At each end pole of a drone's battery, four cells in a row feed one heavy lead. The cells stand 19.6 mm apart and are joined by a plated steel strap, 0.3 mm thick, that can't carry the total alone. Design the conductor that gathers the current.

Datum: the middle of the row, on the strap's outer face. The strap is 65.8 mm long. It covers the cells from -4.5 to +4.5 mm across the row, and has a free strip from +4.5 to +10 mm. Spot welds go onto every cell's centre after your piece is in place, so keep the electrodes' way open. The 5.2 mm lead is soldered on at the middle of the row, over the strap.

The next part lies 1.5 mm above the strap. It is open over the middle of the row, where the lead leaves square to the strap. The pack gives up to 100 A for short spells, 25 A from each cell. We need 500 a year.

Copper is the natural choice: it solders well and conducts about seven times better than the strap's steel. The piece is flat, so it is cut by laser from 1.21 mm sheet and tumbled to take off its edges. On the strap it leaves 0.3 mm under the next part.

The shape is a T. A bar of 63.5 x 5.5 mm lies on the strap's free strip, clear of all four welds. A stem 10 mm wide crosses the strap at the middle of the row, between the two inner cells. Their centres are 9.8 mm to each side, so the electrodes have nearly 5 mm to the stem's edge. The lead is soldered on the stem.

Each half of the bar brings 50 A to the middle through 5.5 x 1.21 = 6.7 mm², or 7.5 A/mm². The stem carries the full 100 A through 12.1 mm², or 8.3 A/mm². That is acceptable on such short paths and for short spells.

The model, in build123d:

```python
"""Terminal bar."""

from build123d import *

STRAP_WIDTH = 9
BAR_LENGTH = 63.5
BAR_WIDTH = 5.5
BAR_Y = (STRAP_WIDTH + BAR_WIDTH) / 2  # from the middle of its row of cells
TERMINAL = 1.21
TERMINAL_STEM = 10


def terminal_outline():
    """Soldered to its strap and its lead on the bench, before the strap goes onto the cells; its stem lies between the welds of the middle cells."""
    with BuildSketch() as bar:
        with Locations((0, BAR_Y)):
            RectangleRounded(BAR_LENGTH, BAR_WIDTH, 1.5)
        Rectangle(TERMINAL_STEM, STRAP_WIDTH)
    return bar.sketch


with BuildPart() as bar:
    extrude(terminal_outline(), TERMINAL)

result = bar.part
```
